Two coil-over units, one on each side of a robot's frame, hang from this part by their upper eyes. From the robot's centreline, the frame's side plates lie at 122 to 126.8 mm on both sides, with 16.3 mm holes in line and free space between them. The eyes are centred at 164 mm, are 16 mm wide with 10 mm bores, and need 0.5 mm of play on each face. They rock a few degrees as the suspension works and must come off outward. Each spring pushes with up to 510 N at full travel, and the damper adds to that. Ten robots a year need one each.

One bar runs through both side plates and carries both eyes. The two overhung loads then balance through the bar, where separate stubs would each bend a 4.8 mm plate.

The bar is 353 mm of S355 bright bar, left at 16 mm over the middle 311 mm, so only the ends need turning. At the plate's outer face the load has a 37 mm lever: 19 N m, or 47 MPa. Each end is turned to a 9.94 mm pin, where an 8.5 mm lever gives 45 MPa, so neither section is wasted.

The shoulders stand at 155.5 mm, 0.5 mm inside the eyes. Grooves of 8 mm diameter start at 172.5 mm and take E-clips, which set the outer play and come off without disturbing the welded bar.

The part in FreeCAD (millimetres):

```python
"""Shock bar."""

import FreeCAD as App
import Part
from FreeCAD import Vector

SHOCK_X = 164
EYE = 16
EYE_PIN = 9.94
EYE_PLAY = 0.5
CLIP_X = SHOCK_X + EYE / 2 + EYE_PLAY  # grooves for E-clips DIN 6799 size 8

BAR = 16
SHOULDER = SHOCK_X - EYE / 2 - EYE_PLAY
END = CLIP_X + 4
EDGE = 0.5
GROOVE = 8
GROOVE_WIDTH = 1.1

# stepped shaft, with its standing corners chamfered
body = Part.makeCylinder(BAR / 2, 2 * SHOULDER, Vector(0, 0, -SHOULDER))
pin = Part.makeCylinder(EYE_PIN / 2, 2 * END, Vector(0, 0, -END))
shaft = body.fuse(pin).removeSplitter()
corners = [e for e in shaft.Edges
           if isinstance(e.Curve, Part.Circle)
           and (e.Curve.Radius > BAR / 2 - 0.01 or abs(e.CenterOfMass.z) > END - 0.01)]
shaft = shaft.makeChamfer(EDGE, corners)

for z in (CLIP_X, -CLIP_X - GROOVE_WIDTH):
    ring = Part.makeCylinder(EYE_PIN / 2 + 1, GROOVE_WIDTH, Vector(0, 0, z))
    core = Part.makeCylinder(GROOVE / 2, GROOVE_WIDTH, Vector(0, 0, z))
    shaft = shaft.cut(ring.cut(core))

result = shaft
Part.show(result)
```
